This is the fixed column of a counter-top robot arm; we need 100 a year. Datum: the counter face is z = 0 on the column's axis, front is −y. It bolts down with five M5 on a 110 mm circle. At z = 122 it carries a drive with a 71.9 mm body that hangs 72 mm down inside, held by twelve M3 and a 3 mm dowel on an 81 mm circle, the dowel at +x, midway between two screws; a 90 mm band continues above. A body hangs on the front at y = −50 by four M4 at x = ±12, z = 52 and 72, with an 8 mm cable hole at z = 62. An M16 and an M12 socket go in the rear at y = 50, x = ∓14, z = 28. A rear cover takes two M3 at z = 115, 30° either side of the rear. Apart from these faces, the body leaves 95.5 mm round the column at z = 14, narrowing to 93.4 at z = 132. An emergency stop can put 162 N m of bending and 162 N m of twist on it at once.

At 100 a year a hollow column with flats on two sides suits a sand casting in A356: one pattern and one core, with only the faces that matter machined. Turning it from solid would waste the whole inside.

The column tapers from 94 mm to 90 mm, which meets the band and stays inside the covers. Its wall is about 4.5 mm; at 162 N m the bending stress near the top is 6 to 7 MPa, and with the twist it comes to about 9 MPa, so the wall is there for casting. The core leaves through an 85 mm opening in the foot, which also lets cables and plugs be reached from below.

The foot is 126 mm across, which leaves metal outside the bolts, and 8 mm thick after milling. At the top a 13 mm deep ring is bored to 72 mm and faced for the drive. The pads stand out to y = ±50, which gives the M4 threads about 10 mm of metal and the sockets a flat seat. Their sides lean by 1.5° so that the pattern draws.

The part in build123d (millimetres):

```python
"""Base."""

import math
from collections import namedtuple
from dataclasses import dataclass
from functools import cache
from build123d import *

UPPER_ARM_RISE, UPPER_ARM_LEAN = 284.5, 53.5  # J2 to J3
ELBOW_OFFSET = 77.5
WRIST_OFFSET = 76
J1_SEAT, J2_SEAT, J3_SEAT, J4_SEAT, J5_SEAT, J6_SEAT = 122, 46, 54, 136, 16, 35  # where each band begins, along its axis
SPLINE_Z = 6
EDGE = 0.4
FRONT_WALL = 8
CAP_THICK = 7.5
BRIDGE_BACK = 12
THERMAL_PAD = 0.5
TUBE_COLLAR = (12, 2)
BUSH_HOLE = 8
FLANGE_THICK = 4
RING_PROUD = 0.5
RING_SPIGOT = (16, 1.5)
DOWEL = 3
PRESS = 0.02


@dataclass(frozen=True)
class Size:
    name: str
    barrel: float  # link and band diameter
    band: float  # band width
    gear: int  # strain wave frame size
    rated: float  # the lesser of the gear's average load and the motor's torque at 80 % efficiency
    peak: float  # the gear's repeated peak
    spline: tuple  # rigid ring: diameter, width, bolt circle
    cup: tuple  # flexible cup: pitch diameter, length, boss, bore, bolt circle
    cup_screws: tuple  # thread, length, count
    bearing: tuple  # crossed roller bearing: diameter, width, roller circle
    nose: float  # gear case diameter
    mount_pcd: float
    out_pcd: float
    out_screw: float
    screws: tuple  # in the bolting flange, in the rigid ring and on the output
    motor: tuple  # stator diameter, stack, length over windings, stator bore, rotor bore
    case: float  # motor case diameter
    cap: tuple  # rear cap: diameter, bolt circle
    torque: float  # of the motor
    motor_grams: tuple  # stator, windings, rotor
    brake: tuple  # slip torque, length, discs

    cup_z = property(lambda s: SPLINE_Z + s.cup[1])
    ring_z = property(lambda s: s.cup_z + s.bearing[1] + RING_PROUD)
    out_z = property(lambda s: s.ring_z + FLANGE_THICK)
    out_d = property(lambda s: s.bearing[2] - 1.5)
    wall_z = property(lambda s: SPLINE_Z - FRONT_WALL)
    stack_z = property(lambda s: s.wall_z - 1 - (s.motor[2] - s.motor[1]) / 2)
    cap_z = property(lambda s: s.wall_z - s.motor[2] - 2.5)
    brake_z = property(lambda s: s.cap_z - CAP_THICK)
    encoder_z = property(lambda s: s.brake_z - s.brake[1])
    bridge_z = property(lambda s: s.encoder_z - BRIDGE_BACK)
    board_z = property(lambda s: s.bridge_z - THERMAL_PAD)
    tube_z = property(lambda s: s.bridge_z + 0.2)
    collar_z = property(lambda s: s.ring_z + RING_SPIGOT[1])
    tube_top = property(lambda s: s.collar_z + TUBE_COLLAR[1])


LARGE = Size("Large", 90, 37, 20, 64, 107, (70, 7.5, 62), (50.8, 28.8, 32, 16, 24), (5, 10, 8), (70, 14, 50), 74, 81, 38, 4, (12, 16, 13), (60, 16, 25, 43, 33), 72, (71, 65.5), 0.8, (130, 69, 77), (1.3, 18, 2))
STOCK = 2
RING_LONG = 12
CORE_PRINT = 30
FOOT_D, FOOT_THICK, FOOT_PCD, FOOT_BOLTS, COLUMN_D = 126, 8, 110, 5, 94
PAD_Y, PAD_LOW, FRONT_PAD, REAR_PAD = 50, 14, (44, 82), (52, 44)  # flats for the body and the sockets: width, height
PAD_SCREWS, PAD_CABLE_Z = [(x, z) for x in (-12, 12) for z in (52, 72)], 62
ARM_INLET, COMPUTER_INLET = (-14, 28), (14, 28)  # with a key's room between them
ARM_SOCKET, COMPUTER_SOCKET = (16, 10, 20, 15), (12, 10, 16, 13)  # an M16 and an M12, so that neither takes the other's plug: thread, its length, head, height
COVER_SCREW_Z, COVER_SCREW_ANGLES = 115, (60, 120)  # between the screws of J1
PITCH = {2.5: 0.45, 3: 0.5, 4: 0.7, 5: 0.8, 6: 1, 8: 1, 12: 1, 16: 1.5}
CLEAR = {2.5: 2.9, 3: 3.4, 4: 4.5, 5: 5.5, 6: 6.6}
UP, DOWN = (Align.CENTER, Align.CENTER, Align.MIN), (Align.CENTER, Align.CENTER, Align.MAX)
FLIP = Rot(180, 0, 0)
Holes = namedtuple("Holes", "places kind d depth sink", defaults=(0,))  # each place looks out of its hole; kind: drill, flat, ream, tap, tap through


def circle_of(pcd, count, z=0, start=0, under=False):
    return [Rot(0, 0, start + k * 360 / count) * Pos(pcd / 2, 0, z) * (FLIP if under else Location()) for k in range(count)]


def facing(at, out, along=None):
    return Plane(at, x_dir=along, z_dir=out).location


def placed(frame, patterns):
    return [h._replace(places=[frame * p for p in h.places]) for h in patterns]


def drill(patterns):
    """Cuts hole patterns into the part that is being built; a blind thread has its core hole three pitches deeper."""
    for h in patterns:
        with Locations(*h.places):
            Cylinder(h.d / 2, h.depth, align=DOWN, mode=Mode.SUBTRACT)
            if h.kind == "tap":
                Cylinder(core_drill(h.d) / 2, h.depth + 3 * PITCH[h.d], align=DOWN, mode=Mode.SUBTRACT)
            if h.sink:
                Cone(0, h.sink / 2, h.sink / 2, align=DOWN, mode=Mode.SUBTRACT)


def core_drill(d):
    return round(d - PITCH[d], 2)


def chamfered(corners):
    """Corners (diameter, z) or (diameter, z, chamfer) as points (radius, z)."""
    points, out = [Vector(c[0] / 2, c[1]) for c in corners], []
    for k, corner in enumerate(corners):
        ways = [(points[(k + step) % len(points)] - points[k]).normalized() * corner[2] for step in (-1, 1)] if len(corner) > 2 else [Vector()]
        out += [((points[k] + way).X, (points[k] + way).Y) for way in ways]
    return out


def half_section(corners):
    with BuildSketch(Plane.XZ) as section:
        with BuildLine():
            Polyline(chamfered(corners), close=True)
        make_face()
    return section.sketch


def turned(corners, holes=()):
    with BuildPart() as part:
        revolve(half_section(corners), Axis.Z)
        drill(holes)
    return part.part


SEATS = (
    Pos(0, 0, J1_SEAT),
    facing((J2_SEAT, 0, 0), (1, 0, 0), (0, 0, -1)),
    facing((J3_SEAT, -UPPER_ARM_LEAN, UPPER_ARM_RISE), (1, 0, 0), (0, 0, -1)),
    facing((0, -ELBOW_OFFSET, -J4_SEAT), (0, 0, -1), (1, 0, 0)),
    facing((-J5_SEAT, 0, 0), (-1, 0, 0), (0, -1, 0)),
    facing((0, -WRIST_OFFSET, -J6_SEAT), (0, 0, -1), (0, 1, 0)))


def mount_places(size, z=0, under=False):
    return circle_of(size.mount_pcd, size.screws[0], z, 180 / size.screws[0], under)


def mount_dowel(size, z=0, under=False):
    return circle_of(size.mount_pcd, 1, z, under=under)


def ring_cut(seat, size):
    """What the mill takes from the ring that holds a drive: its face, its lead-in and its bore."""
    return seat * turned([(0, -RING_LONG - 4), (size.case, -RING_LONG - 4), (size.case, -EDGE), (size.case + 2 * EDGE, 0), (size.barrel + 1, 0), (size.barrel + 1, STOCK + 1), (0, STOCK + 1)])


def ring_holes(seat, size):
    return placed(seat, [Holes(mount_places(size), "tap", 3, 7.5), Holes(mount_dowel(size), "ream", DOWEL - PRESS, 5)])


def column_radius(z):
    return (COLUMN_D + (LARGE.barrel - COLUMN_D) * (z - FOOT_THICK) / (J1_SEAT - FOOT_THICK)) / 2


def base_pad(side, wide, high, stock):
    lean = (high - FOOT_THICK) * math.tan(math.radians(1.5))
    with BuildPart(mode=Mode.PRIVATE) as pad:
        for z, less in ((FOOT_THICK - 1, 0), (high, lean)):
            with BuildSketch(Plane.XY.offset(z)):
                with Locations((0, side * PAD_Y / 2)):
                    RectangleRounded(wide - 2 * less, PAD_Y + 2 * (stock + lean - less), 3)
        loft()
    return pad.part


def base_skin():
    """As cast, with stock under and round the foot, on the seat and on both pads."""
    top = J1_SEAT + STOCK
    with BuildPart() as base:
        revolve(half_section([(0, -STOCK), (FOOT_D + 2 * STOCK, -STOCK), (FOOT_D + 2 * STOCK - 0.6, FOOT_THICK), (COLUMN_D, FOOT_THICK, 2), (2 * column_radius(top), top), (0, top)]), Axis.Z)
        add(base_pad(-1, *FRONT_PAD, 1.5))
        add(base_pad(1, *REAR_PAD, 1.5))
    return base.part


def base_room():
    bore, ring = LARGE.case - 2 * STOCK, J1_SEAT - RING_LONG
    return turned([(0, -CORE_PRINT), (COLUMN_D - 9, -CORE_PRINT), (COLUMN_D - 9, FOOT_THICK), (2 * column_radius(ring) - 9, ring - 6), (bore, ring + 1), (bore, J1_SEAT + CORE_PRINT), (0, J1_SEAT + CORE_PRINT)])


def foot_holes():
    return [Holes(circle_of(FOOT_PCD, FOOT_BOLTS, FOOT_THICK, -90 + 180 / FOOT_BOLTS), "drill", CLEAR[5], FOOT_THICK)]


def pad_places(spots, y):
    return [facing((x, y, z), (0, y, 0)) for x, z in spots]


def front_pad_holes():
    return [Holes(pad_places(PAD_SCREWS, -PAD_Y), "tap through", 4, 13), Holes(pad_places([(0, PAD_CABLE_Z)], -PAD_Y), "drill", BUSH_HOLE, 13)]


def rear_pad_holes():
    return [Holes(pad_places([at], PAD_Y), "tap through", socket[0], 16) for at, socket in ((ARM_INLET, ARM_SOCKET), (COMPUTER_INLET, COMPUTER_SOCKET))]


def cover_screw_places(radius):
    return [Rot(0, 0, turn) * facing((radius, 0, COVER_SCREW_Z), (1, 0, 0)) for turn in COVER_SCREW_ANGLES]


def base_cover_holes():
    return [Holes(cover_screw_places(column_radius(COVER_SCREW_Z) + 0.1), "tap through", 3, 10)]


@cache
def make_base():
    with BuildPart() as base:
        add(base_skin())
        add([base_room(), ring_cut(SEATS[0], LARGE)], mode=Mode.SUBTRACT)
        Cylinder(FOOT_D / 2, 2 * J1_SEAT, align=UP, mode=Mode.INTERSECT)
        with Locations((0, -PAD_Y - 4, PAD_LOW), (0, PAD_Y + 4, FOOT_THICK)):  # the rear pad is faced right down to the foot, where a bolt's head lies
            Box(REAR_PAD[0] + 4, 8, FRONT_PAD[1], align=UP, mode=Mode.SUBTRACT)
        drill(ring_holes(SEATS[0], LARGE) + foot_holes() + front_pad_holes() + rear_pad_holes() + base_cover_holes())
    return base.part


result = make_base()
```
